Two removable rear panels, each under 1 kg, close the back of an amplifier cabinet, and something on each side wall has to take their screws. These are 4.2 mm tapping screws that enter 16 mm deep from behind, 12 mm from the wall, at ±110 and ±245 mm from mid-height. The wall is 18 mm pine, and top and bottom boards stand 559 mm apart. A steel chassis slides past 22 mm from the wall, and a chassis rail on the same wall ends 21 mm ahead of the panels' mounting plane. The panels come off for service and must not buzz. We need 300 a year.

The load is light, so the room decides the section. A 20 mm square pine batten clears the sliding chassis by 2 mm and the rail by 1 mm, and still takes the full 16 mm of screw. At 558 mm long it drops between top and bottom with 1 mm to spare, and supports the panel edges over the whole height.

It is sawn from stock and drilled in a jig. Three countersunk 4.5 mm holes, at mid-height and 215 mm either side, fix it to the wall along with glue. The four panel pilots are 2.8 mm and go right through. They lie at least 30 mm from the wall screws along the batten, so the crossing holes never meet. Everything is symmetrical about mid-height, so one cleat fits left or right.

The model, in OpenSCAD:

```openscad
// Rear cleat.

$fn = 96;

WIDTH = 600;
HEIGHT = 595;
WALL = 18;
INSIDE_W = WIDTH - 2 * WALL;
INSIDE_H = HEIGHT - 2 * WALL;
CLEAT = 20;
CLEAT_L = INSIDE_H - 1;
REAR_SCREW_X = 270;
CLEAT_SCREW_ZS = [-215, 0, 215];
REAR_SCREW_ZS = [-245, -110, 110, 245];
PILOT = 2.8;
M4_CLEAR = 4.5;
SINK_D = 8;
width = CLEAT;
screw_x = REAR_SCREW_X;
heights = REAR_SCREW_ZS;
d = PILOT;
eps = 0.01;

// Through hole along +z with a 90 degree countersink at z = 0
module csk_hole(length) {
    translate([0, 0, -eps])
        cylinder(h = length + 2 * eps, d = M4_CLEAR);
    translate([0, 0, -eps])
        cylinder(h = SINK_D / 2 + eps, r1 = SINK_D / 2 + eps, r2 = 0);
}

module batten() {
    difference() {
        translate([-width / 2, 0, 0])
            cube([width, CLEAT, CLEAT_L], center = true);

        for (z = CLEAT_SCREW_ZS)
            translate([-width, 0, z])
                rotate([0, 90, 0])
                    csk_hole(width);

        for (z = heights)
            translate([screw_x - INSIDE_W / 2, 0, z])
                rotate([90, 0, 0])
                    cylinder(h = CLEAT + 2 * eps, d = d, center = true);
    }
}

batten();
```
